- Job: a row of attachment loops on the outside of a padded waist belt, for tying on leads and small pouches.
- Sewn to the belt's nylon facing. Each end of the belt has a flat field about 200 mm long and 85 mm high, and three rows lie there one above the other at 26.5 mm pitch.
- Each loop must pass webbing 20 mm wide and 1.5 mm thick, threaded across the row.
- At least four loops a row.
- Light loads by hand; worn indoors, against clothing and arms.
- One of the rows also carries the waist buckle's strap, which is sewn onto its outer side.
- 12 a year.

The loops have to stand open for 1.5 mm webbing yet stay low enough not to catch a sleeve. I use one strip of 1 mm nylon cloth, cut to length by laser and folded, because a single strip needs no joints between loops.

The strip is 25 mm wide, which leaves 1.5 mm between rows at the 26.5 mm pitch. It repeats a 5 mm flat for the stitching and a raised loop with a 20 mm flat top. Each loop rises and falls at 30 degrees, with bends of 2 mm inner radius. Its underside stands 2.2 mm above the belt, so the webbing slides through with 0.7 mm to spare, and its top is only 3.2 mm high.

Five loops at about 35 mm pitch and a last 5 mm flat make 181 mm, inside the 200 mm field. Every loop is therefore sewn down on both sides. In the row under the waist strap, these seams also carry the strap's pull; their strength is to be tested.

The part in FreeCAD (millimetres):

```python
"""Loop row."""

import math
import FreeCAD as App
import Part
from FreeCAD import Vector

CLOTH = 1
ROW_W = 25
LOOP = [5, (30, 2), 3, (-30, 2), 20, (-30, 2), 3, (30, 2)]
LOOP_ROW = LOOP * 5 + [5]


def polar(r, angle):
    return Vector(r * math.cos(math.radians(angle)), 0, r * math.sin(math.radians(angle)))


def walk(path, t):
    """The stations (point, heading) along the underside of a strip of thickness t."""
    point, heading = Vector(0, 0, 0), 0
    stations = [(point, heading)]
    for leg in path:
        if isinstance(leg, tuple):
            angle, r = leg
            chord = 2 * (r + t * (angle > 0)) * math.sin(math.radians(abs(angle) / 2))
            point, heading = point + polar(chord, heading + angle / 2), heading + angle
        else:
            point = point + polar(leg, heading)
        stations.append((point, heading))
    return stations


def trace_path(path, t, lift=0):
    """Lines and arcs along a strip, lift above its underside; gives the edges and the two ends."""
    stations = [(p + polar(lift, h + 90), h) for p, h in walk(path, t)]
    edges = []
    for leg, (a, heading), (b, _) in zip(path, stations, stations[1:]):
        if isinstance(leg, tuple):
            angle = leg[0]
            half_chord = (b - a).Length / (2 * math.cos(math.radians(angle / 4)))
            middle = a + polar(half_chord, heading + angle / 4)
            edges.append(Part.Arc(a, middle, b).toShape())
        else:
            edges.append(Part.LineSegment(a, b).toShape())
    return edges, (stations[0][0], stations[-1][0])


def strip(path, t, width):
    """Cloth or webbing that follows a path in the xz plane."""
    under, under_ends = trace_path(path, t)
    top, top_ends = trace_path(path, t, t)
    start, end = [Part.LineSegment(a, b).toShape() for a, b in zip(under_ends, top_ends)]
    profile = Part.Face(Part.Wire(under + [end] + top[::-1] + [start]))
    profile.translate(Vector(0, -width / 2, 0))
    return profile.extrude(Vector(0, width, 0))


def make_loop_row():
    return strip(LOOP_ROW, CLOTH, ROW_W)


result = make_loop_row()
Part.show(result)
```
